Each of the manipulator's three disc brakes needs a ram between its air cylinder and its upper pad. Measure from the pad's back face, upward, with the brake freed.

The pad, 27.8 mm in diameter, hangs under the ram on an M5 shoulder screw on the axis, with 9.5 mm of screw end. Up to 7.4 mm the ram stands in a 28 mm hole of a fixed plate, which takes the pad's drag; the ram must not touch it. From 10.4 to 18.9 mm a 28 mm bore guides it. At 22.4 mm it meets the cylinder rod, 16 mm in diameter with an M10 inside thread 16 mm deep, and round that the inner edge of a disc spring of 20.4 mm bore.

Spring and air push down with 2.2 kN; to free the brake, the rod pulls with 1.2 kN. Travel is 1.2 mm. 180 a year.

Pushing is easy for a part this short. Wear in the guide and the spring's edge on the top face decide the material, so I turn it from 42CrMo4.

The guided land is 27.95 mm in diameter and 10 mm long, at the top, where at least 5.5 mm of it stays in the bore over the whole 1.2 mm of travel. Its flat top at 22.4 mm takes both the rod's end and the spring. Below it the ram narrows to 25 mm, which leaves 1.5 mm all round in the fixed plate's hole, so the plate can't touch it. Some of the pad's drag still reaches the ram by friction on the pad's back: at a coefficient of 0.3, up to 0.3 x 2,200 = 660 N sideways. The land takes that on 28 x 5.5 = 154 mm², at 4.3 MPa on average. But it acts at the pad's back, 16 mm below the middle of those 5.5 mm, and so tips the ram too: if the land alone keeps it upright, the land's edge bears 4.3 x (1 + 6 x 16 / 5.5) = 79 MPa. Steel on steel stands that at rest, and the ram makes its travel only while the pad is off the disc, with no drag on it.

An M10 stud, 13 mm long, screws into the rod. At its 7.75 mm relief groove the freeing pull gives 1,200 / 47 = 25.5 MPa. An M5 thread 12 mm deep takes the pad's screw. Two flats at the lower end, 22 mm across and 7 mm high, hold the ram for tightening.

The part in build123d (millimetres):

```python
"""Brake ram."""

import math
from build123d import *

PITCH = {4: 0.7, 5: 0.8, 6: 1, 8: 1.25, 10: 1.5, 12: 1.75, 16: 2, 20: 2.5}
CORE = {4: 3.3, 5: 4.2, 6: 5, 8: 6.8, 10: 8.5, 12: 10.2, 16: 14}
DRILL_POINT = 118
LEAD_IN = 1
PAD_SEAT = 28
PAD_T = 10
PAD_LIFT = 0.6
BRAKE_GAP = 3
BRAKE_T = 15
BRAKE_SHIM = (PAD_SEAT + 0.1, 40, 3)  # the freed caliper lies on these DIN 988 rings, made up after welding until the lower pad has its lift
HEEL_TOP = BRAKE_GAP + BRAKE_T + BRAKE_SHIM[2]
BRIDGE_T = 20
BRIDGE_TOP = HEEL_TOP + BRIDGE_T
COMPACT_OUT = 8
RAM_PLAY, RAM_LAND, RAM_NECK, RAM_STUD, RAM_RELIEF, RAM_TAP, RAM_FLATS = 0.05, 10, 25, 13, 3, 12, (22, 7)  # the ram runs in the bridge and is clear of the plate
RAM_L = BRIDGE_TOP - COMPACT_OUT - PAD_LIFT - PAD_T
UP = (Align.CENTER, Align.CENTER, Align.MIN)
Z = Vector(0, 0, 1)


def peg(at, along, d, length, mode=Mode.ADD):
    with Locations(Plane(origin=at, z_dir=along)):
        Cylinder(d / 2, length, align=UP, mode=mode)


def hole(at, along, d, depth):
    peg(at, along, d, depth, Mode.SUBTRACT)


def drill_depth(size, thread):
    return math.ceil(thread + 2.5 * PITCH[size])


def blind_thread(at, along, size, depth):
    deep, r = drill_depth(size, depth), CORE[size] / 2
    hole(at, along, size, depth)
    hole(at, along, 2 * r, deep)
    with Locations(Plane(origin=Vector(at) + Vector(along) * deep, z_dir=along)):
        Cone(r, 0, r / math.tan(math.radians(DRILL_POINT / 2)), align=UP, mode=Mode.SUBTRACT)


def chamfered(profile):
    """A closed profile of (radius, height) points; a third number chamfers that corner."""
    points = []
    for before, here, after in zip(profile[-1:] + profile[:-1], profile, profile[1:] + profile[:1]):
        if len(here) == 2:
            points.append(here)
            continue
        for other in (before, after):
            share = here[2] / math.dist(here[:2], other[:2])
            points.append((here[0] + (other[0] - here[0]) * share, here[1] + (other[1] - here[1]) * share))
    return points


def half_section(profile):
    with BuildSketch(Plane.XZ) as section:
        with BuildLine():
            Polyline(*chamfered(profile), close=True)
        make_face()
    return section.sketch


def turned(profile):
    with BuildPart() as piece:
        revolve(half_section(profile), Axis.Z)
    return piece.part


RAM_D, RAM_ROOT = PAD_SEAT - RAM_PLAY, 10 - 1.5 * PITCH[10]


def ram_profile(relief=True):
    """The pad lies against z = 0; the M10 stud goes into the cylinder's rod."""
    groove = [(RAM_ROOT / 2, RAM_L), (RAM_ROOT / 2, RAM_L + RAM_RELIEF), (5, RAM_L + RAM_RELIEF)] if relief else [(5, RAM_L)]
    return [(0, 0), (RAM_NECK / 2, 0, 0.5), (RAM_NECK / 2, RAM_L - RAM_LAND), (RAM_D / 2, RAM_L - RAM_LAND, LEAD_IN), (RAM_D / 2, RAM_L, 0.5), *groove, (5, RAM_L + RAM_STUD, 1), (0, RAM_L + RAM_STUD)]


with BuildPart() as ram:
    add(turned(ram_profile()))
    blind_thread((0, 0, 0), Z, 5, RAM_TAP)
    with Locations(*[(0, s * RAM_FLATS[0], 0) for s in (-1, 1)]):
        Box(RAM_D, *RAM_FLATS, align=UP, mode=Mode.SUBTRACT)  # spanner flats

result = ram.part
```
